Outer half of a track idler, visible from the side of a school robot; 8,000 a year. Positions are in mm outward from the robot's centre line.

It carries a soft tyre, 9 wide, from 67.5 to 76.5. The tyre's free bore is 42.4 across, with a groove in the middle 0.6 deep and 2.6 wide at the mouth. It must stay on while the track rubs it sideways.

A 4 x 8 x 3 bearing goes in from outside; its 9.2 flange seats at 68. The axle screw's head, 7 across, ends at 73.1 and needs a hex key. A 6 mm sleeve runs inward from the bearing.

The ABS drum meets this half at 63.5 and has a socket 12.1 across and 3.3 deep. The joint is permanent. Guide horns, up to 1.8 wide, run between the two at 65.5 and reach in to 18.8 from the axis.

The whole idler takes 12 N.

The joint to an ABS drum is permanent, so this half is ABS too, moulded and cemented in by a 12 mm spigot 3 mm long.

The rim is 43 mm across, which stretches the tyre by 1.5%. A bead 0.6 mm high fills the tyre's groove and stops it creeping sideways. The parting line and the gate lie on that bead, so the tyre hides both. The rim's back edge is chamfered to start the tyre.

A dished web about 2 mm thick joins rim and hub. Rim and web stay outside 67.5, which leaves the horns a clear groove down to the hub.

The bearing seat is 0.03 mm a side under size and deeper than the ring, so the flange stops it. A 9.6 mm opening lets the flange through. The boss stands at 73.6, half a millimetre beyond the screw's head, which it shields. Six small moulded bolt heads decorate the boss.

The part in FreeCAD (millimetres):

```python
"""Idler disc. The rim's outer face lies at z = 0, 76.5 from the robot's centre line, and z runs outward; the hub takes the outer bearing, and its spigot is cemented into the drum."""

import math
import FreeCAD as App
import Part
from FreeCAD import Vector


def polar(r, degrees):
    return r * math.cos(math.radians(degrees)), r * math.sin(math.radians(degrees))


def circle_of(r, count, start=0):
    return [polar(r, start + 360 * k / count) for k in range(count)]


EDGE = 0.3  # chamfer on turned ends
DRAFT = math.tan(math.radians(1))
WALL = 2
DRUM_TO = 63.5
TYRE_FROM = 67.5
TYRE_TO = 76.5
DISC_R, DISC_SINK, DISC_STEP, DISC_BOSS_R, DISC_HOLE_R, DISC_BOLT_R = 21.5, 3.5, 0.6, 8, 4.8, 6.7
BEARING_D = 8
BEARING_W = 3
FLANGE_W = 0.6
IDLER_HUB_TO = 68
IDLER_HUB_R = 6
SPIGOT_L = 3
SLEEVE_D = 6
SQUEEZE = 0.03
INSIDE_R = 0.6
BEAD_H, BEAD_LAND, BEAD_W, TYRE_LEAD_IN = 0.6, 0.8, 2.6, 0.5  # a bead round the rim keeps the tyre on
TYRE_MID = (TYRE_FROM - TYRE_TO) / 2
BEARING_SEAT, BEARING_GRIP = BEARING_W - FLANGE_W + 0.2, BEARING_D / 2 - SQUEEZE


def rod(d, z0, z1, at=((0, 0),)):
    """Upright cylinders from z0 to z1, as a list."""
    return [Part.makeCylinder(d / 2, abs(z1 - z0), Vector(x, y, min(z0, z1))) for x, y in at]


def turned(profile):
    """Revolves a closed (r, z) profile about Z. A third number rounds its corner."""
    points = [Vector(corner[0], 0, corner[1]) for corner in profile]
    corners = []
    for k, corner in enumerate(profile):
        p = points[k]
        if len(corner) == 2:
            corners.append([p])
            continue
        radius = corner[2]
        u = (points[k - 1] - p).normalize()
        v = (points[(k + 1) % len(points)] - p).normalize()
        half = u.getAngle(v) / 2
        reach = radius / math.tan(half)
        middle = p + (u + v).normalize() * (radius / math.sin(half) - radius)
        corners.append([p + u * reach, middle, p + v * reach])

    edges = []
    for k, corner in enumerate(corners):
        edges.append(Part.LineSegment(corners[k - 1][-1], corner[0]).toShape())
        if len(corner) == 3:
            edges.append(Part.Arc(*corner).toShape())
    return Part.Face(Part.Wire(edges)).revolve(Vector(0, 0, 0), Vector(0, 0, 1), 360)


def bead(r):
    """The rim's bead, or the tyre's groove for it, as (r, z) from the face backward."""
    return [(r, TYRE_MID + BEAD_W / 2), (r + BEAD_H, TYRE_MID + BEAD_LAND / 2), (r + BEAD_H, TYRE_MID - BEAD_LAND / 2), (r, TYRE_MID - BEAD_W / 2)]


back, flange, drum = TYRE_FROM - TYRE_TO, IDLER_HUB_TO - TYRE_TO, DRUM_TO - TYRE_TO
boss, end, edge_r = DISC_STEP - DISC_SINK, drum - SPIGOT_L, DISC_R + TYRE_MID * DRAFT * 0.6
disc = turned([(DISC_HOLE_R, boss), (DISC_BOSS_R, boss), (DISC_BOSS_R, -DISC_SINK), (DISC_R - 1.2, -0.6), (DISC_R - 1, 0), (edge_r, 0), *bead(DISC_R),
               (edge_r, back + TYRE_LEAD_IN), (edge_r - TYRE_LEAD_IN, back), (DISC_R - 1.6, back), (DISC_R - 1.8, -0.6 - WALL, INSIDE_R), (DISC_BOSS_R + 0.5, -DISC_SINK - WALL + 0.1), (IDLER_HUB_R + 0.3, boss - WALL, INSIDE_R),
               (IDLER_HUB_R, drum), (IDLER_HUB_R, end + EDGE), (IDLER_HUB_R - EDGE, end), (SLEEVE_D / 2 + 0.8, end), (SLEEVE_D / 2 + 0.6, flange - BEARING_SEAT),
               (BEARING_GRIP, flange - BEARING_SEAT), (BEARING_GRIP, flange - 0.2), (BEARING_GRIP + 0.2, flange), (DISC_HOLE_R - 0.1, flange)])
disc = disc.multiFuse(rod(1.4, boss, boss + 0.9, circle_of(DISC_BOLT_R, 6))).removeSplitter()

result = disc
Part.show(result)
```
